The mower's outer shell floats on four posts, and each post ends in a ball. We need the piece that joins the ball to the shell.

Take the ball's centre as datum, z up. The ball is 10 mm across, on a neck of 7.4 mm that comes from below and tilts up to 17° fore and aft, and 19° in a slanting bump, while the shell stays level. The shell offers a blind boss, open downward: 15.6 mm across at its mouth at z = -7, narrowing 0.6° a side, 14 mm deep, ending on a ring shoulder round a 13.6 mm hole.

Each joint carries 4 N down and 12 N sideways in a bump. It must stay together when the shell is lifted 2 mm, after which hooks elsewhere take over. It should go together by hand and come apart for service. Sun, rain and frost. 80,000 a year.

The joint has to tilt, snap together and live outdoors, with only a few newtons on it. Rubber does all three in one piece, and EPDM stands sun and frost.

Outside it is 16.2 mm across, 0.6 mm over the boss, so its own squeeze holds it. It is 14 mm long and fills the boss up to the shoulder, which takes the shell's weight.

The ball sits in a spherical seat, moulded 10.1 mm across. Below it a lip narrows to 8.8 mm. In the boss both are tighter: it squeezes the outside by 0.3 to 0.4 mm a side, and as rubber hardly loses volume, the bore closes by at least as much. So the seat grips the ball by about 0.3 mm a side, and the ball must stretch the lip, by then about 8.1 mm across, at least 0.9 mm a side to enter or leave. The pull-off force is to be tested in the boss, and so is how freely the ball tilts.

The mouth flares to 12.8 mm, which the boss closes to about 12.2 mm. At 19° the neck's edge stands 7 × tan 19° + 3.7 / cos 19° = 6.3 mm off the axis there, so it presses the mouth, 6.1 mm in radius, by about 0.2 mm. It presses the lip itself by about 0.9 mm, a quarter of the rubber's thickness there, which the rubber takes.

A 6 mm neck above the seat is where the two mould cores meet; the lip strips off its core.

The part in CadQuery (millimetres):

```python
"""Post socket."""

import cadquery as cq

POST_BALL = 10
SOCKET_D = 15.6
SOCKET_H = 14
STRETCH = 0.6


def section(*points):
    """Half a section (radius, height), to be revolved about z."""
    return cq.Workplane("XZ").polyline(points).close()


r, h = (SOCKET_D + STRETCH) / 2, SOCKET_H / 2
socket = (
    section((6.4, -h), (r, -h), (r, h - 1), (r - 0.6, h), (4.6, h), (3, 4.2), (4.4, 0), (4.4, -3))
    .revolve(360, (0, 0, 0), (0, 1, 0))
    .cut(cq.Workplane("XY").sphere(POST_BALL / 2 + 0.05))
)

result = socket
```
